The folded 6 mm steel body of a log grapple is open at both ends, each cut off along a plane that slopes 44° to the horizontal. This part ties the roof to the two walls at that open rim, against knocks from branches. In the sloping plane the roof's inner face is 109 mm long between its corner points. From there each wall spreads outward at 19.5° to the line of the slope, and the inside bends have a 14 mm radius. At one end two hoses leave through the opening, 33 mm either side of the middle and about 70 mm down the slope, and a spanner must swing on their fittings. The grapple works in mud and rain, and 300 pieces are needed a year.

The rim needs tying at the top and down both walls, while the middle stays open for hoses and spanner. That makes an arch. It is laser-cut from 6 mm S355, like the body, and welded in flat, so it needs no bend and no tool.

The outer edge follows the roof and the spreading walls for 36 mm down the slope. The inner edge is one arc that leaves 13 mm of plate at the crown and 7 mm wide feet. At the hoses' positions the arc is about 19 mm down the slope, which leaves some 50 mm to each hose's centreline.

The two upper corners have a 26 mm radius. The sloping cut stretches the body's 14 mm bends into ovals, and a corner of only 14 mm would foul them.

The part in OpenSCAD (millimetres):

```openscad
// Lip.

$fn = 360;

PLATE = 6;
HOOD_HALF = 100;
HOOD_KNEE = 300;
HOOD_TOP = 382;
HOOD_LEAN = 27;
BEND_R = 14;
SHOULDER_SLOPE = 44;
LIP_LENGTH = 36;
LIP_WAIST = 13;
LIP_FOOT = 7;
LIP_CORNER_R = 26;
ROOF_HALF = HOOD_HALF - (HOOD_TOP - HOOD_KNEE) * tan(HOOD_LEAN) - (BEND_R + PLATE) * tan(45 - HOOD_LEAN / 2);

top = ROOF_HALF + BEND_R * tan(45 - HOOD_LEAN / 2);
flare = sin(SHOULDER_SLOPE) * tan(HOOD_LEAN);
foot = top + LIP_LENGTH * flare;

// Waist arc through both inner foot corners
waist_depth = LIP_LENGTH - LIP_WAIST;
waist_r = (pow(foot - LIP_FOOT, 2) + pow(waist_depth, 2)) / (2 * waist_depth);

// Flared blank with rounded corners, longer than the lip so that its feet stay sharp
module blank() {
    length = 3 * LIP_LENGTH;
    end = top + length * flare;
    offset(r = LIP_CORNER_R)
        offset(delta = -LIP_CORNER_R)
            polygon([[0, -top], [length, -end], [length, end], [0, top]]);
}

module outline() {
    difference() {
        intersection() {
            blank();
            translate([-1, -2 * foot])
                square([LIP_LENGTH + 1, 4 * foot]);
        }
        translate([LIP_WAIST + waist_r, 0])
            circle(r = waist_r);
    }
}

linear_extrude(height = PLATE)
    outline();
```
